Two armrests of a powered wheelchair hang on the ends of one cross member in its base. This is that member; 50 a year are needed.

Datum: its middle, on its axis, which runs across the chair.

- Two 4 mm frame plates hold it, 105 to 109 mm out on each side. Collars of 40.3 mm bore run on from them to 138 mm.
- A hinge pin's flange closes each end, 233 mm out. The pin's 10 mm spigot is turned to suit the part's bore.
- Cables come up from below, 50 mm out on each side, and run inside to the ends. Each entry takes a snap-in grommet for a 20 mm hole.
- Load at each end, both at once: 883 N down, 278 mm out, and 237 N outward, 442 mm above the axis.
- A hinge stop can add 150 N·m of twist.
- It is welded into the frame and coated with it.

The collars' bore sets the outside at 40 mm. What remains is the wall, and the cable holes decide it.

With both armrests loaded, the length between the frame plates bends with 0.883 × 171 + 0.237 × 442 = 256 N·m. The cables come from below, so the 20 mm holes lie on the underside, where bending is highest. They cut the section modulus of a 40 x 2.5 tube from 2,600 to about 1,500 mm³. The stress there is 171 MPa, against 235 for S235. A 2 mm wall would come to about 205 MPa, too close to yield. The stop's twist adds only 29 MPa in the full section.

So I saw seamless 40 x 2.5 tube to 466 mm, which lets both ends butt against the hinge pins' flanges. The holes go through the lower wall only, 50 mm either side of the middle.

The part in build123d (millimetres):

```python
"""Arm tube."""

from build123d import *

LEFT, RIGHT = 1, -1
SIDES = {RIGHT: "right", LEFT: "left"}
ARM_TUBE_D, ARM_TUBE_WALL, ARM_TUBE_END = 40, 2.5, 233
ARM_CABLE_X = 50
ARM_CABLE_HOLE = 20
ORIGIN = Location()
SUB = Mode.SUBTRACT


def aim(at, z, x=None):
    return Location(Plane(origin=at, z_dir=z, x_dir=x))


def up(z):
    return Pos(0, 0, z)


def listed(items):
    return items if isinstance(items, list) else [items]


def peg(places, d, z0, z1, mode=Mode.ADD):
    with Locations(*[p * up((z0 + z1) / 2) for p in listed(places)]):
        Cylinder(d / 2, abs(z1 - z0), mode=mode)


def hole(places, d, z0, z1):
    peg(places, d, z0, z1, SUB)


def pipe(d, wall, z0, z1):
    peg(ORIGIN, d, z0, z1)
    hole(ORIGIN, d - 2 * wall, z0, z1)


def arm_tube_holes():
    """On the tube's underside, z out of it."""
    return [aim((0, -ARM_TUBE_D / 2, s * ARM_CABLE_X), (0, -1, 0), (0, 0, 1)) for s in SIDES]


with BuildPart() as tube:
    pipe(ARM_TUBE_D, ARM_TUBE_WALL, -ARM_TUBE_END, ARM_TUBE_END)
    hole(arm_tube_holes(), ARM_CABLE_HOLE, -ARM_TUBE_D / 2, 0)

result = tube.part
```
